This part joins a robot's last joint to its tool plate and bends measurably under load. Datum: its axis and the seat on the joint; Z points to the tool, angles run from the tool socket.
- Joint: a lip with a 64 mm bore, 7.5 mm deep, six radial M3 screws from 30°, 3.75 mm behind the seat, and a 2 mm key pin 34.2 mm out at 0°.
- Tool plate: a 26 mm boss at Z = 37.3 mm, four M4 screws from 45° and two 3 mm pins from 0°, all 9.5 mm from the axis.
- Inside: a 52 mm circuit board on two M2.5 posts, 22.5 mm out at 45° and 225°.
- Side: M8 × 0.5 socket at Z = 16.3 mm.
- A grip with a 76 mm bore surrounds it and must not touch.
- Measures 50 N and 10 N m with bonded silicon gauges; survives 28 N m.
- 5,000 a year.

The plate's load has to pass through a few slender bars with a flat side for the gauges. I make the body a cup, 75 mm across, whose 7 mm floor is cut into a hub on four spokes.

Each spoke is 5 mm wide and ends on a leaf 1.5 mm thick, with a slot behind it. The leaf gives along the spoke, so the other pair can bend freely.

If two spokes take all of 28 N m, each end carries 28 / 0.046 = 609 N. Over 10 mm that bends the root to about 149 MPa. 7075-T6 has ample margin there and returns well to zero.

The board's posts stand on the solid rim, not on the hub, so the pull of its wires is not measured. The cup is turned from bar; the windows, slots and socket flat are milled.

CAD program (FreeCAD, mm):

```python
"""Sensor body. A cup whose floor is the flexure: a hub on four spokes, each of which ends on a leaf that gives along the spoke.

Z points to the tool, but the origin lies 47.3 mm beyond the seat on the joint: the seat is at Z = -47.3 here, and the hub's face at Z = -10.
"""

import math
import FreeCAD as App
import Part
from FreeCAD import Vector

FLANGE_OFFSET = 99.6
SLIP = 0.02
LEAD_IN = 0.4
DRILL_POINT = 140
SPIGOT_R, SPIGOT_BORE_R, SPIGOT_LENGTH = 32, 27.5, 7.2
LIP_LENGTH = 7.5
LIP_KEY_R = 34.2
LIP_SCREWS = 6
SMALL_FACE = -52.3
SENSOR_R = 37.5
SENSOR_FRONT = -10
SENSOR_FLEXURE = 7
SENSOR_BACK = -FLANGE_OFFSET - SMALL_FACE
SENSOR_FLOOR = SENSOR_FRONT - SENSOR_FLEXURE
SENSOR_HUB_R, SENSOR_SCREW_R, SENSOR_WINDOW_W, SENSOR_CORNER = 13, 9.5, 6, 2.1
SPOKE_W, SPOKE_END, LEAF_T, LEAF_LENGTH, LEAF_SLOT = 5, 23, 1.5, 16, 2
TOOL_POST_R = 22.5
SOCKET_Z, SOCKET_SEAT, SOCKET_FLAT = -31, 36, (14, 20, 3.5)
FLIP = App.Placement(Vector(), App.Rotation(Vector(1, 0, 0), 180))


def pos(x, y, z):
    return App.Placement(Vector(x, y, z), App.Rotation())


def up(z):
    return pos(0, 0, z)


def turn(angle):
    return App.Placement(Vector(), App.Rotation(Vector(0, 0, 1), angle))


def polar(r, angle, z=0):
    return turn(angle) * pos(r, 0, z)


def circle_of(count, r, z, first=None):
    """Evenly spaced places; the first stands half a step from X unless it is given."""
    return [polar(r, (180 / count if first is None else first) + k * 360 / count, z) for k in range(count)]


def radial(place):
    return place * App.Placement(Vector(), App.Rotation(Vector(0, 1, 0), 90))


def slope(angle):
    return math.tan(math.radians(angle))


SENSOR_PORT = up(SENSOR_BACK) * FLIP


def outline(points):
    """A face through (u, v) corners; a third number rounds that corner, which must be square."""
    corners = []
    for k, (u, v, *r) in enumerate(points):
        corner = Vector(u, v, 0)
        if not r:
            corners.append([corner])
            continue
        before, after = points[k - 1], points[(k + 1) % len(points)]
        a = (Vector(before[0], before[1], 0) - corner).normalize() * r[0]
        b = (Vector(after[0], after[1], 0) - corner).normalize() * r[0]
        corners.append([corner + a, corner + (a + b) * (1 - math.sqrt(0.5)), corner + b])
    edges = []
    for corner, following in zip(corners, corners[1:] + corners[:1]):
        if len(corner) == 3:
            edges.append(Part.Arc(*corner).toShape())
        edges.append(Part.makeLine(corner[-1], following[0]))
    return Part.Face(Part.Wire(edges))


def prism(face, z0, z1, at):
    solid = face.translated(Vector(0, 0, z0)).extrude(Vector(0, 0, z1 - z0))
    return solid.transformed(at.toMatrix())


def oblong(length, width, r):
    return outline([(a * length / 2, b * width / 2, r) for a, b in ((-1, -1), (1, -1), (1, 1), (-1, 1))])


def turned(points):
    """Revolves (radius, z) corners about the Z axis."""
    profile = outline(points).rotated(Vector(), Vector(1, 0, 0), 90)
    return profile.revolve(Vector(), Vector(0, 0, 1), 360)


def drill(shape, groups):
    for name, places, d, depth, through in groups:
        r = d / 2
        tip = depth if through else depth + r / slope(DRILL_POINT / 2)
        cutter = turned([(0, 0), (r, 0), (r, -depth), (0, -tip)])
        shape = shape.cut([cutter.transformed((place * turn(45)).toMatrix()) for place in places])
    return shape


def spigot(r, root, tip):
    """From the root of a spigot to its chamfered tip."""
    return [(r, root), (r, tip - math.copysign(LEAD_IN, tip - root)), (r - LEAD_IN, tip)]


def lip_places(port, r):
    return [port * radial(p) for p in circle_of(LIP_SCREWS, r, LIP_LENGTH / 2)]


SOCKET = radial(pos(SOCKET_SEAT, 0, SOCKET_Z))
SENSOR_SPIGOT = [*spigot(SPIGOT_R - SLIP, SENSOR_BACK, SENSOR_BACK - SPIGOT_LENGTH)[::-1], (SENSOR_R, SENSOR_BACK)]
SENSOR_NOSE = [(SENSOR_R, SENSOR_FRONT - 1), (SENSOR_R - 1, SENSOR_FRONT)]
SENSOR_ROOM = [(SPIGOT_BORE_R, SENSOR_BACK - SPIGOT_LENGTH), (SPIGOT_BORE_R, SENSOR_FLOOR, 1), (0, SENSOR_FLOOR)]
# name, places, diameter, depth, through
SENSOR_HOLES = [
    ("tool plate screws", circle_of(4, SENSOR_SCREW_R, SENSOR_FRONT), 4, SENSOR_FLEXURE, True),
    ("tool plate pins", circle_of(2, SENSOR_SCREW_R, SENSOR_FRONT, 0), 3, 5.2, False),
    ("standoffs", circle_of(2, TOOL_POST_R, SENSOR_FRONT, 45), 2.5, SENSOR_FLEXURE, True),
    ("socket", [SOCKET], 8, 10, True),
    ("lip screws", lip_places(SENSOR_PORT, SPIGOT_R), 3, SPIGOT_R - SPIGOT_BORE_R + 0.5, True),
    ("key pin", [SENSOR_PORT * pos(LIP_KEY_R, 0, 0)], 2, 4, False),
]


def sensor_window():
    """It runs in along one spoke, round the hub, and out along the next spoke."""
    side, far = SPOKE_W / 2, SPOKE_W / 2 + SENSOR_WINDOW_W
    half = [(SENSOR_HUB_R, SENSOR_HUB_R * slope(22.5)), (SENSOR_HUB_R, side, SENSOR_CORNER), (SPOKE_END, side, SENSOR_CORNER), (SPOKE_END, far, SENSOR_CORNER),
            ((SENSOR_HUB_R + SENSOR_WINDOW_W) * math.sqrt(2) - far, far)]
    return [*half, *((v, u, *r) for u, v, *r in half[::-1])]


def leaf_slot():
    """A round-ended slot along Y."""
    r, y = LEAF_SLOT / 2, (LEAF_LENGTH - LEAF_SLOT) / 2
    return Part.Face(Part.Wire([
        Part.makeLine(Vector(r, -y, 0), Vector(r, y, 0)),
        Part.Arc(Vector(r, y, 0), Vector(0, y + r, 0), Vector(-r, y, 0)).toShape(),
        Part.makeLine(Vector(-r, y, 0), Vector(-r, -y, 0)),
        Part.Arc(Vector(-r, -y, 0), Vector(0, -y - r, 0), Vector(r, -y, 0)).toShape(),
    ]))


LEAF_SLOT_AT = SPOKE_END + LEAF_T + LEAF_SLOT / 2

body = turned([*SENSOR_ROOM[::-1], *SENSOR_SPIGOT, *SENSOR_NOSE, (0, SENSOR_FRONT)])
window = outline(sensor_window())
body = body.cut([prism(window, SENSOR_FLOOR, SENSOR_FRONT, place) for place in circle_of(4, 0, 0, 0)])
slot = leaf_slot()
body = body.cut([prism(slot, -SENSOR_FLEXURE - 1, 0, place) for place in circle_of(4, LEAF_SLOT_AT, SENSOR_FRONT, 0)])
body = body.cut(prism(oblong(*SOCKET_FLAT), 0, SENSOR_R - SOCKET_SEAT, SOCKET))
body = drill(body, SENSOR_HOLES)

result = body
Part.show(result)
```
